Two of these press a microplate against a fixed wall on a shaker tray, and down on the tray, while a 250 g plate pulls up to 6 N away from the wall. Measured from that wall and from the tray's top, the plate's skirt reaches 85.5 mm out and is 2.4 mm high, and its body reaches 83.7 mm and is 14.4 mm high. Deep-well plates are 44 mm high. The tray is 1.5 mm stainless sheet that ends at 76.8 mm, with 20 mm free below it. The chamber's wall comes as near as 99 mm. Users push the plate straight down with one hand, 25 N at most in all, and nothing else may need operating. It must survive ethanol and 121 °C. We need 2,400 a year.

Half of 6 N falls on each spring, so I aim for about 3 N. The strip is 301 spring steel, 0.3 mm thick and 22 mm wide, laser-cut and bent with inside radii of 1.2 mm, four thicknesses, so it doesn't crack.

The foot lies flat under the tray and runs on past its edge, which adds soft length without height. The leaf then rises from 1.5 mm outside the skirt, leans in over the plate's top edge and flares out again to 31.9 mm. The lean turns part of the force downward, though not on a deep-well plate, and the flare leads the next plate in.

The bend at the foot is closed to 85°. At 90° the leaf would only touch the plate: at the plate's top edge both would stand 83.7 mm from the wall, so it would press with 0 N, not 3 N. The 5° bring the free leaf about 1.5 mm further in at that edge. With the foot spot-welded to the tray at its tail, the leaf gives about 0.5 mm per newton, and that makes 3 N.

At rest 3 N acts 16 mm above the foot. That is 48 N mm on a section modulus of 0.33 mm³, or 145 MPa. As the skirt passes the knee I estimate 7 N and about 420 MPa, which hard-rolled 301 bears. The tip then comes very close to the chamber's wall, so that needs a trial. Its corners are rounded to 1.5 mm for fingers.

CAD program (CadQuery, mm):

```python
"""End spring, drawn free, without a plate; its foot's bend is closed by 5 degrees, so that it presses.

x = 0 lies 1.25 mm behind the fixed wall's face, z = 0 is the tray's top, and y = 0 is the strip's middle.
"""

import math

import cadquery as cq

TRAY_T = 1.5
TIP_R = 1.5
LEAF_R = 1.2
LEAF_W = 22
END_LEAF = [(69, -TRAY_T), (88.2, -TRAY_T), (88.2, 7), (83.2, 18.5), (88, 28.5), (94, 31.5)]
END_LEAF_T = 0.3
END_LEAF_FREE = 5  # degrees by which the foot's bend is closed; without them the leaf only touches the plate


def bent(points, radii, t):
    """The section of a bent sheet: the points run along one face, and the metal lies to their left."""
    points = [cq.Vector(*p) for p in points]
    runs = [(b - a).normalized() for a, b in zip(points, points[1:])]
    lefts = [cq.Vector(-d.y, d.x, 0) for d in runs]

    # Start, middle and end of each bend, on the near face and on the far face
    near, far = [], []
    for i, (corner, r) in enumerate(zip(points[1:-1], radii)):
        d0, d1 = runs[i], runs[i + 1]
        n0, n1 = lefts[i], lefts[i + 1]
        n = (n0 + n1).normalized()
        reach = r * math.tan(d0.getAngle(d1) / 2)
        to_centre = math.copysign(r, d0.cross(d1).z)
        start = corner - d0 * reach
        middle = start + (n0 - n) * to_centre
        end = corner + d1 * reach
        near.append([p.toTuple()[:2] for p in (start, middle, end)])
        far.append([p.toTuple()[:2] for p in (start + n0 * t, middle + n * t, end + n1 * t)])

    section = cq.Workplane("XZ").moveTo(points[0].x, points[0].y)
    for start, middle, end in near:
        section = section.lineTo(*start).threePointArc(middle, end)
    last = points[-1] + lefts[-1] * t
    section = section.lineTo(points[-1].x, points[-1].y).lineTo(last.x, last.y)
    for start, middle, end in reversed(far):
        section = section.lineTo(*end).threePointArc(middle, start)
    first = points[0] + lefts[0] * t
    return section.lineTo(first.x, first.y).close()


# Close the foot's bend: all that lies above it turns in toward the plate
foot, corner = END_LEAF[:2]
turn = math.radians(END_LEAF_FREE)
points = [foot, corner] + [
    (
        corner[0] + (x - corner[0]) * math.cos(turn) - (z - corner[1]) * math.sin(turn),
        corner[1] + (x - corner[0]) * math.sin(turn) + (z - corner[1]) * math.cos(turn),
    )
    for x, z in END_LEAF[2:]
]
radii = [LEAF_R + END_LEAF_T, LEAF_R + END_LEAF_T, LEAF_R, LEAF_R]
t = END_LEAF_T

strip = bent(points[::-1], radii, t).extrude(LEAF_W / 2, both=True)

# Round the two corners of the upper tip
result = (
    strip.edges()
    .filter(lambda e: abs(e.Length() - t) < 0.001 and e.Center().z > points[-1][1] - t)
    .fillet(TIP_R)
)
```
